Each side of a hospital robot has a carrying handle on a thin cover strip, and this part passes the handle's load, 150 N upward, into the frame. Taking the posts' outer faces as datum, the strip's inner face lies 43 mm further out and the handle's bar 72 mm; the two 20 mm posts are 140 mm apart between centres, each with an M5 screw at the handle's mid height. The handle's own screw heads, 7.6 mm wide, sit on the strip's inner face 48 mm above and below that height, and the leads that climb outside the datum, between the posts, reach 31 mm from the middle and 21 mm out. Against the strip's inner face, along its two long edges, lie 3 mm wall panels that leave 90 mm free between them. One hundred are made a year.

The load has to cross a 43 mm gap without blocking the leads, so the bracket is a hat: two feet on the posts, two legs, and a crown flat against the strip. The leads run inside it.

It is laser-cut from 3 mm 5052-H32 aluminium and bent to 4 mm inner radii. The crown is 88 mm wide and has two holes for self-clinching M4 nuts, 40 mm apart, so the strip is screwed on from outside. The feet have 5.5 mm holes 140 mm apart.

A height of 40 mm keeps it well inside the handle's screw heads. If the bracket alone took the moment, 75 N × 72 mm would twist each foot: 3 × 5,400 / (40 × 3²) = 45 MPa of shear, less than half of what this alloy bears before it yields.

CAD program (OpenSCAD, mm):

```openscad
// Handle bracket. A hat from post to post that backs the side strip; its crown is at z = 0.

$fn = 96;
eps = 0.01;

CLEAR_5 = 5.5;
CLINCH_HOLE_4 = 5.4;  // for self-clinching nuts and standoffs
SIDES = [-1, 1];  // left, right
CORE = 290;
LAND_W = 88;  // width of the crown, 1 clear of the wall panel at each side
POST = 20;
POST_X = 95;
POST_Y = 70;
SKIN = 3;
FACE = CORE / 2 + SKIN;
BRACKET = 3;
BEND_R = 4;
HAT_H = 40;
HAT_FOOT = POST_Y + 12;
HAT_NUTS = 40;

HAT_DEPTH = FACE - POST_X - POST / 2;

x = (LAND_W - BRACKET) / 2;
crown = -BRACKET / 2;
foot = BRACKET / 2 - HAT_DEPTH;

function reverse(points) = [for (i = [len(points) - 1 : -1 : 0]) points[i]];

function arc(centre, r, from, to, steps = $fn / 4) =
    [for (i = [0 : steps]) let (a = from + (to - from) * i / steps)
        centre + r * [cos(a), sin(a)]];

// Left half of the hat's line, moved up from the middle of the sheet by d.
function half_line(d, r) = concat(
    [[-HAT_FOOT, foot + d]],
    arc([-x - r, foot + r], r - d, -90, 0),
    arc([-x + r, crown - r], r + d, 180, 90)
);

function hat_line(d, r) =
    let (left = half_line(d, r))
    concat(left, reverse([for (p = left) [-p[0], p[1]]]));

// Sheet of one thickness, bent at the corners of its middle line.
module bent_section(thickness, radius) {
    r = radius + thickness / 2;
    polygon(concat(
        hat_line(thickness / 2, r),
        reverse(hat_line(-thickness / 2, r))
    ));
}

module through(d, spots) {
    for (p = spots)
        translate([p[0], p[1], -HAT_DEPTH - eps])
            cylinder(d = d, h = HAT_DEPTH + 2 * eps);
}

module hat() {
    difference() {
        rotate([90, 0, 0])
            linear_extrude(HAT_H, center = true)
                bent_section(BRACKET, BEND_R);
        through(CLINCH_HOLE_4, [for (s = SIDES) [s * HAT_NUTS / 2, 0]]);
        through(CLEAR_5, [for (s = SIDES) [s * POST_Y, 0]]);
    }
}

hat();
```
